Toy robots of this set drive their wheels, arms and fingers through one recurring spur gear of ratio 1:1. It runs with its own kind at 24 mm centres, and with a single-start worm of 8 mm pitch diameter, module 1 and 20°, at 16 mm. It is keyed on a 4.8 mm cross axle with 1.8 mm ribs, in a gap 8 mm wide between a beam and a wheel hub. Other builds use it as a crank, with more such axles pushed in at (±4, ±4) mm from its centre. The worst load is 0.47 N m from the worm, with the wheels of one side jammed; it turns at up to 15 rpm, dry. A robot has 16 of them: 800,000 a year.

Centres of 24 mm between equal gears and 16 mm to a worm of 4 mm pitch radius both give a 12 mm pitch radius: 24 teeth of module 1. Each tooth is thinned by 0.1 mm for backlash.

The worst tooth force is 0.47 / 0.012 = 39 N. A face of 3.8 mm then bends at about 39 / (3.8 × 1 × 0.34) = 30 N/mm², which suits acetal. Acetal also runs dry.

The toothed rim stands on a 1.6 mm web, since a solid disc would sink and pull the teeth out of round. The bosses are 7.8 mm long, to fill the 8 mm gap and keep the gear square on its axle.

The middle boss has a cross bore, with a 1 mm ring of crush ribs that holds it endwise. The four others have round 4.78 mm holes, in which an axle's crests grip. Everything draws along the axis, so the injection mould needs only two halves.

The model, in FreeCAD:

```python
"""Gear 24."""

import math

import FreeCAD as App
import Part
from FreeCAD import Vector

PITCH = 8
PLAY = 0.1  # each side of an element stands this far inside its grid
SNUG = 0.02  # by which an axle is larger than the gear's round holes
BORE_PLAY = 0.05  # of an axle in a cross bore
RING_GRIP = 0.09  # of the ring of four crush ribs that holds it endwise
RING = 1
CRUSH_W = 0.25
AXLE_D = 4.8
AXLE_RIB = 1.8
THICK = PITCH - 2 * PLAY
LEAD_IN = 0.3
PRESSURE_ANGLE = 20
ADDENDUM = 0.85
DEDENDUM = 1.1
BACKLASH = 0.1  # taken off each tooth
SHIFT = {8: 0.3, 24: 0, 40: -0.3}
FACE = 3.8
WEB = 1.6
GEAR_RIM = 1.6
BOSS_D = 6.9
Z = Vector(0, 0, 1)


def polar(radius, degrees):
    return Vector(radius * math.cos(math.radians(degrees)), radius * math.sin(math.radians(degrees)), 0)


def grid(nx, ny):
    return [((i - (nx - 1) / 2) * PITCH, (j - (ny - 1) / 2) * PITCH) for i in range(nx) for j in range(ny)]


def block(x, y, z):
    """A box centred on the origin."""
    return Part.makeBox(x, y, z, Vector(-x / 2, -y / 2, -z / 2))


def rod(radius, length, x=0, y=0, z=0):
    """An upright cylinder centred on that point."""
    return Part.makeCylinder(radius, length, Vector(x, y, z - length / 2))


def rectangle(x, y, z):
    """A centred rectangular wire at that height."""
    corners = [Vector(i * x / 2, j * y / 2, z) for i, j in ((-1, -1), (1, -1), (1, 1), (-1, 1))]
    return Part.makePolygon(corners + corners[:1])


def cross(length, less=0):
    """A length of cross axle, or of a bore that much smaller."""
    rib = AXLE_RIB - less / 2
    arms = block(PITCH, rib, length).fuse(block(rib, PITCH, length))
    # the cylinder's seam lies between the arms
    return arms.common(rod((AXLE_D - less) / 2, length).rotated(Vector(), Z, 45)).removeSplitter()


def cross_mouth():
    """The lead-in of a cross bore under the face z = 0: its flanks turn an axle's ribs into line."""
    depth = 3 * LEAD_IN
    x, y = PITCH, AXLE_RIB + 4 * LEAD_IN
    low = rectangle(x - 2 * depth, y - 2 * depth, LEAD_IN - depth)
    high = rectangle(x, y, LEAD_IN)
    arm = Part.makeLoft([low, high], True, True)
    cone = Part.makeCone(AXLE_D / 2 - LEAD_IN, AXLE_D / 2 + 2 * LEAD_IN, depth, Vector(0, 0, LEAD_IN - depth))
    return arm.fuse(arm.rotated(Vector(), Z, 90)).common(cone.rotated(Vector(), Z, 45))


def cross_bore(length, ring=RING):
    """Along z through a piece of that length, with its gripping ring about z = 0."""
    # a crush rib bears on each crest of the axle
    ribs = block(PITCH, CRUSH_W, ring).fuse(block(CRUSH_W, PITCH, ring)).cut(cross(length, RING_GRIP))
    bore = cross(length, -BORE_PLAY).cut(ribs)
    top = cross_mouth().translated(Vector(0, 0, length / 2))
    bottom = top.rotated(Vector(), Vector(1, 0, 0), 180)
    return bore.multiFuse([top, bottom]).removeSplitter()


def toothed(teeth):
    """An involute outline with a tooth on the x axis."""
    pitch, angle = teeth / 2, math.radians(PRESSURE_ANGLE)
    base, root, tip = pitch * math.cos(angle), pitch + SHIFT[teeth] - DEDENDUM, pitch + SHIFT[teeth] + ADDENDUM
    involute = lambda a: math.tan(a) - a
    half = lambda r: math.degrees((math.pi / 2 + 2 * SHIFT[teeth] * math.tan(angle) - BACKLASH) / teeth + involute(angle) - involute(math.acos(min(base / r, 1))))
    start = base if base > root + 0.2 else root
    step = 360 / teeth
    edges = []
    for i in range(teeth):
        mid = i * step
        right, left = ([polar(r, mid + side * half(r)) for r in (start, (start + tip) / 2, tip)] for side in (-1, 1))
        foot_right, foot_left = (polar(root, mid + side * half(start)) for side in (-1, 1))
        next_foot = polar(root, mid + step - half(start))
        if start > root:
            edges.append(Part.LineSegment(foot_right, right[0]).toShape())
        edges.append(Part.Arc(*right).toShape())
        edges.append(Part.LineSegment(right[2], left[2]).toShape())
        edges.append(Part.Arc(left[2], left[1], left[0]).toShape())
        if start > root:
            edges.append(Part.LineSegment(left[0], foot_left).toShape())
        edges.append(Part.Arc(foot_left, polar(root, mid + step / 2), next_foot).toShape())
    return Part.Face(Part.Wire(edges))


teeth = 24
pins = grid(2, 2)
bores = [(0, 0)]

part = toothed(teeth).translated(Vector(0, 0, -FACE / 2)).extrude(Vector(0, 0, FACE))
for z in ((WEB + FACE) / 2, -(WEB + FACE) / 2):
    part = part.cut(rod(teeth / 2 + SHIFT[teeth] - DEDENDUM - GEAR_RIM + 0.4, FACE, z=z))
part = part.multiFuse([rod(BOSS_D / 2, THICK, x, y) for x, y in pins + bores]).removeSplitter()
for x, y in pins:  # an axle's ribs grip in these
    part = part.cut(rod((AXLE_D - SNUG) / 2, PITCH, x, y))
for x, y in bores:
    part = part.cut(cross_bore(THICK).translated(Vector(x, y, 0)))

result = part.removeSplitter()
Part.show(result)
```
